- Links the pan motor of a camera gimbal to its roll motor. It swings 60° each way.
- Datum: the point where the gimbal's axes meet; x forward, z up.
- Pan motor: its turning face looks down at z 46. Three M2 screws on a 7 mm radius, the first on +x.
- Roll motor: its back face is at x -48, centred on the x axis. Three M2 screws on a 7 mm radius, the first pointing down.
- Leads pass through the middle of both motors, in bushes for 5 mm holes.
- The camera needs a free ball of 41 mm radius round the datum.
- Behind, a thin wall hangs at x -48 and ends at z 36; another stands behind it, its near face at x -56.
- Load: 0.17 kg centred on the datum, five times that on a hard landing.
- Open to spray. 3,000 a year.

Two motor faces at right angles suggest a simple bracket, but a square corner would strike the wall that hangs behind it. So the strip is folded twice by 45°. At z 36, where that wall ends, the arm is only 39 mm behind the axis.

It is laser-cut from 2 mm 5052 aluminium, 20 mm wide, folded with a 4 mm inside radius, deburred and painted. Both ends are rounded. The upper face meets the pan motor at z 46, and its underside at z 44 leaves room for screw heads above the camera's ball.

The weakest section is across the cable hole at the roll motor, where 15 mm remain. 1.7 N × 48 mm / (15 × 2² / 6) = 8 MPa at rest, and 41 MPa on a hard landing, far below the sheet's yield.

The model, in FreeCAD:

```python
"""Pan arm."""

import math
import FreeCAD as App
import Part
from FreeCAD import Vector

GIMBAL_MOTOR = (24, 11)
GIMBAL_SCREWS = 7
GIMBAL_T = 2
PAN_Z = 46
ROLL_X = -37

XY = App.Placement()
YZ = App.Placement(Vector(0, 0, 0), App.Rotation(Vector(1, 1, 1), 120))


def turned(u, v, degrees):
    c, s = math.cos(math.radians(degrees)), math.sin(math.radians(degrees))
    return u * c - v * s, u * s + v * c


def ring_of(radius, count, first=0):
    return [turned(radius, 0, first + k * 360 / count) for k in range(count)]


def peg(d, low, high, at=(0, 0), plane=XY):
    """A cylinder that is d across, along the plane's normal."""
    return Part.makeCylinder(d / 2, high - low, Vector(*at, low)).transformed(plane.toMatrix())


def edges_at(shape, points):
    """The edges with their middles at the points."""
    return [e for e in shape.Edges if any((e.CenterOfMass - p).Length < 0.01 for p in points)]


def gimbal_holes(plane, low, high, first=0):
    """Three screw holes and the cable's hole for a gimbal motor."""
    return [peg(2.2, low, high, at, plane) for at in ring_of(GIMBAL_SCREWS, 3, first)] + [peg(5, low, high, plane=plane)]


back = ROLL_X - GIMBAL_MOTOR[1] - GIMBAL_T
shift = GIMBAL_T * math.tan(math.radians(22.5))
outer = [(back + 21, PAN_Z), (back, PAN_Z - 21)]
inner = [(back + GIMBAL_T, PAN_Z - 21 - shift), (back + 21 + shift, PAN_Z - GIMBAL_T)]

# bent sheet
points = [(10, PAN_Z), *outer, (back, -10), (back + GIMBAL_T, -10), *inner, (10, PAN_Z - GIMBAL_T)]
profile = Part.makePolygon([Vector(x, -10, z) for x, z in points + points[:1]])
arm = Part.Face(profile).extrude(Vector(0, 20, 0))
arm = arm.makeFillet(4 + GIMBAL_T, edges_at(arm, [Vector(x, 0, z) for x, z in outer]))
arm = arm.makeFillet(4, edges_at(arm, [Vector(x, 0, z) for x, z in inner]))

# rounded ends
corners = [e for e in arm.Edges
           if (e.BoundBox.XMin > 9 and e.BoundBox.ZLength > 1)
           or (e.BoundBox.ZMax < -9 and e.BoundBox.XLength > 1)]
arm = arm.makeFillet(9, corners)

for hole in gimbal_holes(XY, PAN_Z - 3, PAN_Z + 1) + gimbal_holes(YZ, back - 1, back + 3, -90):
    arm = arm.cut(hole)

result = arm
Part.show(result)
```
